This hatch closes the rear equipment bay of a small mapping drone. Sizes in mm: x across from the centreline, y aft from the aircraft's nose, z up from the chord plane, which lies 10 above the tip of the drooping nose.

- Opening at its ledge, z 24: x ±76.5, y 437.5 to 558.5, corners of 26.5, and a bay for a tab, x ±13.5, back to y 569.5. Its walls lean out 14°. The ledge is 7.5 wide.
- The top continues the body: on the centreline about z 57 at the front, 51 at y 498 and 44 at the tab's rear end, y 574.
- A tongue, 40 wide, holds the front edge under the ledge. It needs a flat face at z 17, from y 446.5 to 462.5.
- A latch of 13 x 28 x 6.5 lies flush in the top, its rear end at y 574, z 45.3, sloping 4° down aft.
- The hatch tips up 15° about its front, then lifts off.
- Air suction: 7 N. Equipment below reaches z 22.
- 2,000 a year.

Seven newtons of suction is little, so low weight and a good fit with the body decide. I mould the hatch in bead foam, parted at its upper edge.

The walls lean out 14° like the opening's, with 0.5 mm of gap, so the hatch frees itself as it tips. Underneath it is hollowed to a 5 mm roof. The rim left at the seat is about 8 mm wide and covers the ledge up to the gap.

Two places stay solid because they take the holding forces. One is the block over the tongue, 40 x 16 mm, which reaches down 7 mm below the seat to give the flat face at z 17. The other surrounds the latch's recess, with 5 mm of foam beside it. The recess is 0.15 mm wider than the latch on each side and has 5° of draft. With its rear end at the brief's z 45.3, the latch would stand 1.0 mm proud of the top at its front end and 1.3 mm at its rear, not flush. I give up that height for the flush fit: the recess lies 1.2 mm deeper, which puts the latch's rear end at z 44.1 and its whole length within 0.2 mm of the top. The catch has to follow, so I ask the body's designer to make its pocket 1.2 mm deeper too.

The rear tab, 26 mm wide, carries the latch's end back to the opening's edge without lengthening the whole hatch.

The part in CadQuery (millimetres):

```python
"""Rear hatch."""

import math
import cadquery as cq

DRAFT = 3
EDGE = 1.5  # half of the trailing edge
CHORDS = [1 - math.cos(math.pi * k / 24) for k in range(13)]
WING_TOP = (0, 0.21, 0.44, 0.65, 0.83, 0.96, 1, 0.9, 0.69, 0.47, 0.29, 0.13, 0)
WING_BOTTOM = (0, 0.27, 0.5, 0.68, 0.81, 0.9, 0.96, 1, 1, 0.95, 0.77, 0.45, 0)
BODY_TOP = (0, 0.13, 0.28, 0.47, 0.66, 0.83, 0.94, 1, 1, 0.91, 0.72, 0.42, 0)
BODY_BOTTOM = (0, 0.15, 0.31, 0.5, 0.7, 0.87, 0.97, 1, 1, 1, 0.95, 0.5, 0)
POD_RISE = (0, 0, 0, 0, 0, 0, 0, 0, 0, 0, 0.06, 0.4, 1)
ROOT = 225
POD_END, THRUST_LINE = 714, -8
DROOP, DROOP_TO = 10, 140
BODY_ROWS = [
    (0, 0, POD_END, 62, 65, 1, 34),
    (15, 5, POD_END, 62, 65, 1, 33.5),
    (28, 15, POD_END, 61, 65, 1, 31),
    (38, 26, POD_END, 60, 64, 1, 25),
    (45, 35, 713, 59, 64, 0.98, 12),
    (52, 45, 704, 58, 63, 0.95, 2),
    (65, 62, 686, 57, 62, 0.88, 0),
    (85, 88, 664, 54, 59, 0.76, 0),
    (110, 116, 646, 47, 49, 0.55, 0),
    (145, 143, 625, 37, 32, 0.24, 0),
    (185, 167, 606, 29, 20, 0.05, 0),
    (ROOT, 187, 604, 27, 16, 0, 0)]
HATCH_DRAFT = 14
HATCH_LEDGE = 7
HATCH_WALL = 5
HATCH = dict(half=76, start=438, end=558, corner=26, tab=13, tab_end=569, seat=24, latch=(574, 44.1, -4))
TONGUE_W = 40
TONGUE_ON = 16
TONGUE_UNDER = 7
LATCH_W = 13
LATCH_L = 28
LATCH_H = 5.5
LATCH_FLOOR = 1


def both(half):
    """A whole outline from its left half."""
    return [*half, *[(-x, y) for x, y in reversed(half)]]


def oblong(x0, x1, y0, y1):
    return [(x1, y0), (x1, y1), (x0, y1), (x0, y0)]


def outline(corners, radius, grow=0.0, z=0.0):
    """The edges of a polygon that runs anticlockwise, with round corners (one radius, or one for each), grown outward."""
    points, count = [cq.Vector(x, y, z) for x, y in corners], len(corners)
    radii, turns = radius if isinstance(radius, list) else [radius] * count, []
    for k, (p, r) in enumerate(zip(points, radii)):
        a, b = (p - points[k - 1]).normalized(), (points[(k + 1) % count] - p).normalized()
        turn = math.atan2(a.cross(b).z, a.dot(b))
        outward = cq.Vector(a.y + b.y, -a.x - b.x, 0).normalized()
        p, r = p + outward * (grow / math.cos(turn / 2)), r and r + grow
        back = r * math.tan(turn / 2)
        turns.append((p - a * back, p - outward * (r * (1 / math.cos(turn / 2) - 1)), p + b * back, r))
    edges = []
    for k, (start, middle, end, r) in enumerate(turns):
        if r:
            edges.append(cq.Edge.makeThreePointArc(start, middle, end))
        edges.append(cq.Edge.makeLine(end, turns[(k + 1) % count][0]))
    return edges


def pocket(corners, radius, floor, depth, draft=DRAFT):
    """The cutter of a moulded pocket: it opens upward from its floor, or downward if the depth is negative."""
    slope = math.tan(math.radians(draft))
    rims = [outline(corners, radius, h * slope, floor + math.copysign(h, depth)) for h in (0, abs(depth))]
    faces = [cq.Face.makeFromWires(cq.Wire.assembleEdges(rim)) for rim in rims]
    for a, b in zip(*rims):
        if a.geomType() == "LINE":
            wall = cq.Wire.makePolygon([a.startPoint(), a.endPoint(), b.endPoint(), b.startPoint()], close=True)
            faces.append(cq.Face.makeFromWires(wall))
        else:  # a quarter of a cone
            centre = a.arcCenter()
            profile = cq.Wire.makePolygon([a.startPoint(), b.startPoint(), b.arcCenter(), centre], close=True)
            quarter = cq.Solid.revolve(profile, [], 90, centre, centre + cq.Vector(0, 0, 1))
            faces.append(cq.Workplane(obj=quarter).faces("%CONE").val())
    return cq.Solid.makeSolid(cq.Shell.makeShell(faces))


def eased(rows, count):
    """Rows at even steps, on curves that pass through the given ones without overshooting them."""
    steps = [math.dist(a, b) for a, b in zip(rows, rows[1:])]
    rates = [[(v - u) / h for u, v in zip(a, b)] for a, b, h in zip(rows, rows[1:], steps)]
    slopes = [rates[0], *([2 * p * q / (p + q) if p * q > 0 else 0 for p, q in zip(a, b)] for a, b in zip(rates, rates[1:])), rates[-1]]
    out = []
    for i in range(count):
        s, k = i * sum(steps) / (count - 1), 0
        while k < len(steps) - 1 and s > steps[k]:
            s, k = s - steps[k], k + 1
        t, h = s / steps[k], steps[k]
        out.append([(1 + 2 * t) * (1 - t) ** 2 * a + t * (1 - t) ** 2 * h * p + t * t * (3 - 2 * t) * b + t * t * (t - 1) * h * q
                    for a, b, p, q in zip(rows[k], rows[k + 1], slopes[k], slopes[k + 1])])
    return out


def section_points(x, nose, tail, mean, above, below):
    """A section's points, from the trailing edge over the top, round the nose and back underneath."""
    side = lambda heights, way: [cq.Vector(x, nose + s * (tail - nose), mean(s) + way * (h + EDGE * s)) for s, h in zip(CHORDS, heights)]
    return side(above, 1)[::-1] + side(below, -1)[1:]


def body_points(x, nose, tail, crown, keel, share, pod):
    mean = lambda s: -DROOP * max(0, 1 - nose / DROOP_TO) * (1 - s) ** 6
    blend = lambda wing, body, high, rise: [high * (w + share * (b - w)) + rise * p for w, b, p in zip(wing, body, POD_RISE)]
    depth = pod - 2 * THRUST_LINE * math.tanh(pod / 10)
    return section_points(x, nose, tail, mean, blend(WING_TOP, BODY_TOP, crown, pod), blend(WING_BOTTOM, BODY_BOTTOM, keel, depth))


def foil(points):
    """The section through these points."""
    skin = cq.Edge.makeSpline(points, parameters=[float(k) for k in range(len(points))])
    return cq.Wire.assembleEdges([skin, cq.Edge.makeLine(points[-1], points[0])])


def body_skin():
    rows = eased([(-r[0], *r[1:]) for r in BODY_ROWS[:0:-1]] + BODY_ROWS, 41)
    return cq.Workplane(obj=cq.Solid.makeLoft([foil(body_points(*r)) for r in rows]))


def hatch_plan(h):
    corners = [(h["half"], h["start"]), (h["half"], h["end"]), (h["tab"], h["end"]), (h["tab"], h["tab_end"])]
    radii = [h["corner"], h["corner"], 0, 0]
    return both(corners), radii + radii[::-1]


def latch_recess(h):
    half = LATCH_W / 2 + 0.15
    y, z, tilt = h["latch"]
    recess = pocket(oblong(-half, half, -LATCH_L - 0.1, 5), 0, -LATCH_H - LATCH_FLOOR, 15, 5)
    return recess.moved(cq.Location((0, y, z), (tilt, 0, 0)))


def hatch_blank(h, skin):
    start = h["start"] + HATCH_LEDGE + 1.5
    return (
        skin.intersect(pocket(*hatch_plan(h), h["seat"], 45, HATCH_DRAFT))
        .union(pocket(oblong(-TONGUE_W / 2, TONGUE_W / 2, start, start + TONGUE_ON), 4, h["seat"] - TONGUE_UNDER, TONGUE_UNDER + 1))  # block for the tongue
        .cut(latch_recess(h))
    )


def hatch_hollow(h, skin):
    """It leaves a rim, and bosses over the tongue and under the latch."""
    rim = HATCH_LEDGE + 3
    start, end = h["start"] + HATCH_LEDGE + 1.5, h["latch"][0]
    corners = oblong(rim - h["half"], h["half"] - rim, h["start"] + rim, h["end"] - rim)
    room = skin.translate((0, 0, -HATCH_WALL)).intersect(pocket(corners, h["corner"] - rim, h["seat"] + 35, -36))
    for half, front, back in ((TONGUE_W / 2 + 2, start - 10, start + TONGUE_ON + 2), (LATCH_W / 2 + 5, end - LATCH_L - 5, end)):
        room = room.cut(pocket(oblong(-half, half, front, back), 5, h["seat"] - 2, 40))
    return room


skin = body_skin()
result = hatch_blank(HATCH, skin).cut(hatch_hollow(HATCH, skin))
```
